- Closes off the inside of a robot's cover behind the slot through which a navigation scanner looks out. It keeps dust and fingers away from the electrics.
- Datum: the slot's lower edge (z = 0); y from the robot's middle towards the slotted end.
- The slot is 41 high. It runs round the end and along both sides back to y = 217.
- The ABS cover is 567 wide inside here, with a bowed end at y = 335. The deck's underside is at z = 76, bevelled towards the sides; within 230 mm of the robot's centre it is higher.
- The scanner's head, 48 across, stands at y = 302 and rises to z = 36. The plate that carries it ends at z = −7.
- It must lift off with the cover, and the scanner stays behind.
- 300 a year; no load.

It only has to shut a gap, so 3 mm black ABS is enough, and it bonds to the cover. The blank is laser-cut and bent hot over a form in two places: a floor, a back wall, and a flange that is glued under the deck.

The floor's top is level with the slot's edge, so no step cuts into the scanner's view. Its underside clears the scanner's plate by 4 mm. A hole of 52 mm leaves 2 mm round the head, and the liner lifts straight off over it.

The back wall's face is at y = 217, where the slot ends in the sides. That costs some rearward view: the scanner sees about 16° behind square on each side. The floor follows the cover's bow with 0.5 mm of play, and the wall's upper corners are cut away to clear the deck's bevel. Each cut is only 14 × 14 mm at 45°, and the flange ends where the cut ends; that clears the bevel and leaves less than 3 mm open. A cut 18 mm wide and 28 mm high would leave about 12 mm open between each corner and the bevel, just above the slot, and a finger would fit through to the electrics. In the middle, where the deck is higher, a gap of up to 7 mm stays above the flange: too narrow for a finger, but open to some dust.

The part in CadQuery (millimetres):

```python
"""High liner. Floor and back of the navigation scanner's slot; z = 0 is its underside."""

import math
import cadquery as cq

HALF_W, HALF_L, CORNER_R = 292, 343, 38  # at the rim
BOW_R = 1250
BOW_Y = BOW_R - HALF_L  # centre of each bowed end, beyond the middle
RIM_Z, DECK_Z = 97, 334
WALL = 4.2  # what the 8 mm sheet thins to
DRAFT = 1.5  # so that the shell leaves its tool
LEAN = math.tan(math.radians(DRAFT))
HIGH_SLOT_Z = 254
HIGH_SLOT_Y = 217
HIGH_LINER_T = 3
SCANNER_Y = 302
SCANNER_HEAD = 48


def outline(half_w, half_l, corner, height):
    """The robot's plan: straight sides, bowed ends, round corners."""
    side_y = math.sqrt((BOW_Y + half_l) ** 2 - half_w**2) - BOW_Y
    return (
        cq.Workplane("XY")
        .moveTo(half_w, -side_y)
        .lineTo(half_w, side_y)
        .threePointArc((0, half_l), (-half_w, side_y))
        .lineTo(-half_w, -side_y)
        .threePointArc((0, -half_l), (half_w, -side_y))
        .close()
        .extrude(height)
        .edges("|Z")
        .fillet(corner)
    )


def shell_plan(z, inset, height):
    inset += (z - RIM_Z) * LEAN
    return outline(HALF_W - inset, HALF_L - inset, CORNER_R - inset, height)


def bend(y, z):
    return cq.selectors.NearestToPointSelector((0, y, z))


t, floor = HIGH_LINER_T, HIGH_SLOT_Z - HIGH_LINER_T
height, wide = DECK_Z - WALL - floor, HALF_W - WALL - 7
back = HIGH_SLOT_Y - t

# the square bends have one thickness as inside radius
sheet = (
    cq.Workplane("YZ")
    .polyline([
        (HIGH_SLOT_Y - 25, height - t),
        (back, height - t),
        (back, 0),
        (HALF_L, 0),
        (HALF_L, t),
        (HIGH_SLOT_Y, t),
        (HIGH_SLOT_Y, height),
        (HIGH_SLOT_Y - 25, height),
    ])
    .close()
    .extrude(wide, both=True)
    .edges(bend(back, height - t) + bend(HIGH_SLOT_Y, t))
    .fillet(t)
    .edges(bend(HIGH_SLOT_Y, height) + bend(back, 0))
    .fillet(2 * t)
)

scanner = cq.Workplane("XY").center(0, SCANNER_Y).circle(SCANNER_HEAD / 2 + 2).extrude(height)

# clear of the deck's bevel
front = (
    cq.Workplane("XZ")
    .polyline([
        (-wide, 0),
        (wide, 0),
        (wide, height - 14),
        (wide - 14, height),
        (14 - wide, height),
        (-wide, height - 14),
    ])
    .close()
    .extrude(-HALF_L)
)

result = (
    sheet
    .intersect(shell_plan(HIGH_SLOT_Z, WALL + 0.5, height))
    .cut(scanner)
    .intersect(front)
)
```
